This shaft joins a gear wheel to a rope drum in the feed drive of a small milling machine. Measured from its drum end, the parts on it are:
- a drum with a 6 mm bore from 0 to 23 mm, held by an M3 set screw at 3 mm and removable for repair;
- ball bearings with 6 mm bores from 23 to 27 mm and from 54.8 to 58.8 mm;
- a plastic wheel with a 4.9 mm bore from 58.8 to 68 mm, fitted for life.

The ropes pull sideways at about 14 mm, and the place moves as they wind along the drum: by up to 1 mm on the axis where they pull with up to 210 N, and by up to 5 mm on the other two, where they pull with up to 135 N. The torque reaches 0.56 N m. Speed stays below 40 rpm, in a dry room with some dust. Three go into each machine, so the yearly need is 6,000.

Four parts need three kinds of fit on one axis. I turn the shaft from stainless 303 bar, 68 mm long, and grind the seats. The steel needs no plating, which would spoil the fits.

Between the bearings the shaft is 7.5 mm. The steps down to 6 mm are the shoulders against which the inner rings are pressed, so no rings or spacers are needed.

Under the drum it is 5.98 mm, a slip fit, with a flat 6 mm long for the set screw. The flat also keeps the screw's burr below the round, so the drum still comes off.

At the other end a 5 mm knurl bites into the wheel's 4.9 mm bore over 9.2 mm. It carries the torque without a key.

The 210 N rope pull acts up to 12 mm outside the middle of the nearer bearing. The moment is 210 × 12 = 2,520 N mm, which gives 119 MPa in the 6 mm section, a moderate stress for a shaft turning this slowly. The 135 N pull acts up to 16 mm outside it and gives less, 2,160 N mm.

CAD program (CadQuery, mm):

```python
"""Drum shaft. Knurled for the wheel, a short k5 seat and a shoulder for each bearing, and a slip fit with a flat for the drum.

The drum end is at z = -55, and z runs toward the wheel. The knurl is drawn as a plain 5 mm cylinder.
"""

import cadquery as cq

DRIVE_T = 3
CHEEK_Z = -31
SHAFT_D, SHAFT_PLAY, SHAFT_FLAT, SHAFT_TOP, SHAFT_END = 6, 0.02, 5.5, 13, -55
SHAFT_BODY, KNURL_D = 7.5, 5
FLANGED_L = 4
FLANGED_RIM = 0.8
CHEEK_FLOAT = 0.2
WHEEL_SEAT = DRIVE_T + FLANGED_RIM
DRUM_SCREW_Z = -52

SHAFT_R, SHAFT_SLIP_R, SHAFT_STEP, SHAFT_FLAT_END = SHAFT_D / 2, (SHAFT_D - SHAFT_PLAY) / 2, CHEEK_Z - FLANGED_RIM - CHEEK_FLOAT, DRUM_SCREW_Z + 3
SHOULDERS = (SHAFT_STEP + FLANGED_L, WHEEL_SEAT - FLANGED_L)
SHAFT_PROFILE = [(0, SHAFT_END), (SHAFT_R - 0.3, SHAFT_END), (SHAFT_SLIP_R, SHAFT_END + 0.3), (SHAFT_SLIP_R, SHAFT_STEP), (SHAFT_R, SHAFT_STEP),
                 (SHAFT_R, SHOULDERS[0]), (SHAFT_BODY / 2, SHOULDERS[0]), (SHAFT_BODY / 2, SHOULDERS[1]), (SHAFT_R, SHOULDERS[1]), (SHAFT_R, WHEEL_SEAT - 0.3),
                 (SHAFT_R - 0.3, WHEEL_SEAT), (KNURL_D / 2, WHEEL_SEAT), (KNURL_D / 2, SHAFT_TOP - 0.3), (KNURL_D / 2 - 0.3, SHAFT_TOP), (0, SHAFT_TOP)]

shaft = cq.Workplane("XZ").polyline(SHAFT_PROFILE).close().revolve(360, (0, 0, 0), (0, 1, 0))
flat = (
    cq.Workplane("XY", origin=(SHAFT_FLAT - SHAFT_R, 0, SHAFT_END))
    .box(SHAFT_D, SHAFT_D, SHAFT_FLAT_END - SHAFT_END, centered=(False, True, False))
)

result = shaft.cut(flat)
```
